Design the pressure housing round a pump's PTFE bellows. It holds air at 0.5 MPa and is clamped endwise with 10 kN. Heights run from its head-end face.

- Head end: it presses on the bellows' PTFE flange, 145.6 mm across, and on the PTFE head's rim round that, from 146 to 156 mm.
- Inside: the bellows is 126.8 mm across up to height 2 mm, and 124 mm above that. A steel drive plate and its clamp rings, 125 mm across, fill heights 84 to 100 mm at mid-stroke and move 11 mm each way.
- Far end: the next housing enters with a 127.8 mm register and a nose 14 mm long, which must clear the drive plate by 1 mm.
- A 130 × 2.5 mm O-ring seals each end.
- Two M12 × 1 stroke sensors (24° round, heights 75 and 109 mm, range 4 mm) and an M8 × 1 leak probe (−26°, 9 mm from the far end) measure 12 mm from shoulder to tip. Their shoulders, 19 and 14.5 mm across, seal on O-rings of 12 × 1.5 and 8 × 1.5 mm.

Tie rod sleeves limit it to 160 mm across, and its mass to 3 kg. Acid fumes outside; 600 a year.

Bore and length follow from what moves inside. A 128 mm bore takes the 127.8 mm register and leaves 1.5 mm between drive plate and sensors, well inside their 4 mm range. The length is 100 + 11 + 1 + 14 = 126 mm.

The outside is 154 mm. Pressure asks little of the 13 mm wall: 0.5 × 128 / (2 × 13) = 2.5 MPa. The sensors and the PTFE need it. Spot faces 1 mm deep leave exactly 12 mm to the bore, so each sensor screwed home on its shoulder ends flush. The end face bears on about 4220 mm² of PTFE, which gives 10,000 / 4220 = 2.4 MPa.

Each end has a step 1.9 mm deep, out to 135 mm. It squeezes the 2.5 mm cord by 24%, and its outer wall backs the ring against the air.

I turn it from 6061-T6 tube, mill the ports and coat it. In stainless steel its roughly 720 cm³ would weigh 5.7 kg, over the limit.

The part in CadQuery (millimetres):

```python
"""Cylinder."""

import math
import cadquery as cq

M8_FINE = 8
M12_FINE = 12
BASE_T = 12
CAP_H = 36
HEAD_T = 44
CYL_D = 154
CYL_L = 126
CYL_BORE = 128
PORT_FACE = 76
SEAL_W, SEAL_H = 3.5, 1.9  # grooves for 2.5 cord, which lies against their outer wall
PORT_SEAL_W, PORT_SEAL_H = 1.8, 1.2  # seats for 1.5 cord
SEAL_D = CYL_BORE + 2 * SEAL_W
STROKE = 18
FOLDS = 13
LEAF = 1.5
GAP = 1.5
FLANGE_T = 5
FOLDS_FROM = 7
END_T = 4
RING_T = 4
DRIVE_T = 12
FOLD_PITCH = 2 * (LEAF + GAP)
FOLDS_TO = FOLDS_FROM + FOLDS * FOLD_PITCH
NECK_Z = FOLDS_TO + END_T
FLANGE_FLOOR = HEAD_T - FLANGE_T
HEX_FROM = 6
SPOT_ROOM = 1
Z_BASE = CAP_H
Z_HEAD = Z_BASE + BASE_T
Z_CYL = Z_HEAD + HEAD_T
Z_BELLOWS = Z_HEAD + FLANGE_FLOOR
Z_CLAMP = Z_BELLOWS + NECK_Z
Z_DRIVE = Z_CLAMP + RING_T
# stud, hex_d, angle, heights
SWITCH = (M12_FINE, 19, 24, (Z_DRIVE + DRIVE_T + STROKE / 2 - Z_CYL, Z_CLAMP - STROKE / 2 - Z_CYL))
PROBE = (M8_FINE, 14.5, -26, (CYL_L - 9,))
SENSOR_STUD = PORT_FACE - CYL_BORE / 2


def radial(r, angle, z):
    """A place on a round wall, with its z axis pointing outward."""
    c, s = math.cos(math.radians(angle)), math.sin(math.radians(angle))
    return cq.Workplane(cq.Plane(origin=(r * c, r * s, z), xDir=(0, 0, -1), normal=(c, s, 0)))


def seat_d(stud):
    return round(stud + 2 * PORT_SEAL_W, 1)


def port_seat(place, stud, hex_d):
    """Spot face and O-ring seat for a fitting or sensor whose shoulder lies at z = 0."""
    spot = place.circle((hex_d + SPOT_ROOM) / 2).extrude(HEX_FROM)
    return spot.union(place.circle(seat_d(stud) / 2).extrude(-PORT_SEAL_H))


result = (
    cq.Workplane("XY")
    .circle(CYL_D / 2)
    .circle(CYL_BORE / 2)
    .extrude(CYL_L)
    .cut(cq.Workplane("XY").circle(SEAL_D / 2).extrude(SEAL_H))
    .cut(cq.Workplane("XY", origin=(0, 0, CYL_L)).circle(SEAL_D / 2).extrude(-SEAL_H))
)
for stud, hex_d, angle, heights in (SWITCH, PROBE):
    for z in heights:
        place = radial(PORT_FACE, angle, z)
        result = result.cut(port_seat(place, stud, hex_d))
        result = result.cut(place.circle(stud / 2).extrude(-2 * SENSOR_STUD))
```
